- First gear of the drive in a toy robot's foot, straight on the motor.
- Datum: the motor's front face. Its 2 mm knurled shaft reaches 9 mm out, and its bearing boss 1.6 mm.
- It drives an acetal wheel with 38 teeth, module 0.5, 20° pressure angle and a profile shift of -0.4. The wheel lies 1.8 to 4.0 mm from the datum, on an axis 12 mm away.
- A cover closes the space 10.5 mm from the datum.
- Up to 13,000 rpm in both directions, with 2 N mm at the motor's current limit. Greased, indoors.
- It must stay on the shaft without any added piece.
- 120,000 a year.

Centre distance and module leave 10 teeth: 2 x 12 / 0.5 - 38. So few teeth would be undercut at the root, so I shift the profile out by 0.4, which balances the wheel's shift and keeps the 12 mm. The tips are cut back a little, to 6.2 mm across.

The tooth force is only 2 / 2.5 = 0.8 N. Quiet running and grip on the shaft matter more than strength, and moulded acetal suits both.

The mesh needs 2.2 mm of width, but the pinion is 5 mm long, all for the press fit. Its 1.96 mm bore grips the knurl with 0.04 mm of interference, and 1.1 mm of plastic remains under the tooth roots. A lead-in at the motor's end starts it straight. As the section is the same from end to end, the mould is simple.

CAD program (OpenSCAD, mm):

```openscad
// Motor pinion, along x away from the motor; x = 0 is its end at the motor, 1.8 mm from the motor's front face.

$fn = 96;

MODULE = 0.5;
PINION = 10;
SHIFT = 0.4;
BACKLASH = 0.12;
GRIP = 0.04;
MOTOR_SHAFT = 2;
LENGTH = 5;
FLANK_STEPS = 16;

function polar(radius, angle) = radius * [cos(angle), sin(angle)];

// Points on the arc from a through b to c.
function arc(a, b, c) =
    let (
        u = b - a,
        v = c - a,
        centre = a + [v.y * (u * u) - u.y * (v * v), u.x * (v * v) - v.x * (u * u)]
                     / (2 * (u.x * v.y - u.y * v.x)),
        start = atan2(a.y - centre.y, a.x - centre.x),
        end = atan2(c.y - centre.y, c.x - centre.x),
        sweep = (end - start + 540) % 360 - 180
    )
    [for (i = [0:FLANK_STEPS]) centre + polar(norm(a - centre), start + sweep * i / FLANK_STEPS)];

// An involute gear with a tooth on +x; the pinion is shifted out and takes half the backlash.
module gear_face(teeth) {
    pressure = 20;
    pitch = MODULE * teeth / 2;
    base = pitch * cos(pressure);
    root = pitch + MODULE * (SHIFT - 1.25);
    tip = pitch + MODULE * (SHIFT + 0.8);
    thick = MODULE * (PI / 2 + 2 * SHIFT * tan(pressure)) - BACKLASH / 2;
    radii = [root, (max(root, base) + tip) / 2, tip];

    function roll(r) = let (a = acos(min(base / r, 1))) tan(a) - a * PI / 180;
    function half(r) = (thick / 2 / pitch + roll(pitch) - roll(r)) * 180 / PI;

    polygon([
        for (k = [0:teeth - 1])
            let (
                middle = 360 * k / teeth,
                rising = [for (r = radii) polar(r, middle - half(r))],
                falling = [for (i = [2:-1:0]) polar(radii[i], middle + half(radii[i]))]
            )
            each concat(arc(rising[0], rising[1], rising[2]),
                        arc(falling[0], falling[1], falling[2]))
    ]);
}

// A through hole with a lead-in at its start.
module bore(d, length) {
    rotate_extrude()
        polygon([
            [0, -0.2],
            [(d + 0.9) / 2, -0.2],
            [d / 2, 0.25],
            [d / 2, length + 0.2],
            [0, length + 0.2]
        ]);
}

rotate([90, 0, 90])
    difference() {
        linear_extrude(LENGTH) gear_face(PINION);
        bore(MOTOR_SHAFT - GRIP, LENGTH);
    }
```
